Four motor leads, 4 to 4.5 mm thick, run through the hollow reducer of a robot's forearm. A part fixed to the forearm must line that hollow, hold a rubber grommet for the leads, and cover the screws at its front.

Zero is the face under those screws' heads; plus is forward.

- **Screws:** eight M6 heads, 10 mm across and 6 high, on a 72 mm circle from 22.5°. Two M4 threads at 90° and 270° on that circle start at −3.
- **Recess:** 90 mm across, 9 deep.
- **Centring hole:** 56 mm, from 0 back to −18.
- **Spinning shaft:** 36 mm bore, from −21 to −87, 2,500 rpm. No contact.
- **Fixed sleeve behind it:** throat of 33.6 mm, from −92 to −89.5, which has to be closed.
- **Grommet:** for a 20 mm hole in a 4 mm wall, front face at −36.

The leads bend away at the front and move at the rear. 200 a year.

This shape has a long thin tube, an inner lip and a thick front with pockets. Sintered nylon builds it in one piece without a tool, and PA12 is tough enough for moving leads. It comes out of the powder grainy, though, and would wear their jackets, so each part is vapour-smoothed.

The tube is 33 mm outside and 28 inside. That leaves 1.5 mm to the spinning shaft, and the 2.5 mm wall stays stiff. It runs back to −92, through the sleeve's throat with 0.3 mm of play, so no lead can slip out between them.

A collar of 55.6 mm in the 56 mm hole centres it. The front flange fills the recess. It is 88 mm across in 90, which leaves 1 mm all round, and sintering holds such a size to about 0.3 mm. Eight pockets, 11.5 mm wide and 7 deep, swallow the screw heads, and two M4 screws with sunk heads hold the part.

At −36 to −40 a lip narrows the bore to 20 mm for the grommet. The front edge of the bore is rounded to 8 mm, since the leads bend over it on their way to the motors.

The model, in CadQuery:

```python
"""Cable guide. Lines the hollow reducer, carries the leads' grommet in a lip, and covers the screws at the front.
The brief's zero, the face under the screws' heads, lies at z = 24 here; +z is forward."""

import cadquery as cq

LEAD_IN = 0.5  # chamfer at each seat's mouth

ROOT_WALL = 21
ROOT_BORE = 56
ROOT_RING = (56.5, 87, 3)
J4_FACE = 6
J4_SCREWS_PCD = 72
J4_HOLLOW = 36
GUIDE_D = J4_HOLLOW - 3
GUIDE_BORE = 28
GUIDE_END, GUIDE_LIP, GUIDE_LIP_T = -68, -12, 4
RING_TOP = 33
GUIDE_R = 44
GUIDE_SCREWS_PCD = 72
PORT_HOLE = 20

end, pilot, seat, r = GUIDE_END, J4_FACE + 6, ROOT_WALL + ROOT_RING[2], ROOT_BORE / 2 - 0.2
bore, tube, port = GUIDE_BORE / 2, GUIDE_D / 2, PORT_HOLE / 2

body = (
    cq.Workplane("XZ")
    .moveTo(bore + 1, end)
    .lineTo(tube - 0.5, end)
    .lineTo(tube, end + 0.5)
    .lineTo(tube, pilot)
    .lineTo(r - 1, pilot)
    .lineTo(r, pilot + 1)
    .lineTo(r, seat)
    .lineTo(GUIDE_R, seat)
    .lineTo(GUIDE_R, RING_TOP - 1.5)
    .tangentArcPoint((GUIDE_R - 1.5, RING_TOP), relative=False)
    .lineTo(bore + 8, RING_TOP)
    .tangentArcPoint((bore, RING_TOP - 8), relative=False)
    .lineTo(bore, GUIDE_LIP)
    .lineTo(port + LEAD_IN, GUIDE_LIP)
    .lineTo(port, GUIDE_LIP - LEAD_IN)
    .lineTo(port, GUIDE_LIP - GUIDE_LIP_T)
    .lineTo(bore, GUIDE_LIP - GUIDE_LIP_T)
    .lineTo(bore, end + 1)
    .close()
    .revolve(360, (0, 0, 0), (0, 1, 0))
)

heads = (
    cq.Workplane("XY", origin=(0, 0, seat))
    .polarArray(J4_SCREWS_PCD / 2, 22.5, 360, 8)
    .circle(11.5 / 2)
    .extrude(7)
)

result = (
    body.cut(heads)
    .faces(">Z")
    .workplane(origin=(0, 0, RING_TOP))
    .pushPoints([(0, GUIDE_SCREWS_PCD / 2), (0, -GUIDE_SCREWS_PCD / 2)])
    .cboreHole(4.5, 8, 4)
)
```
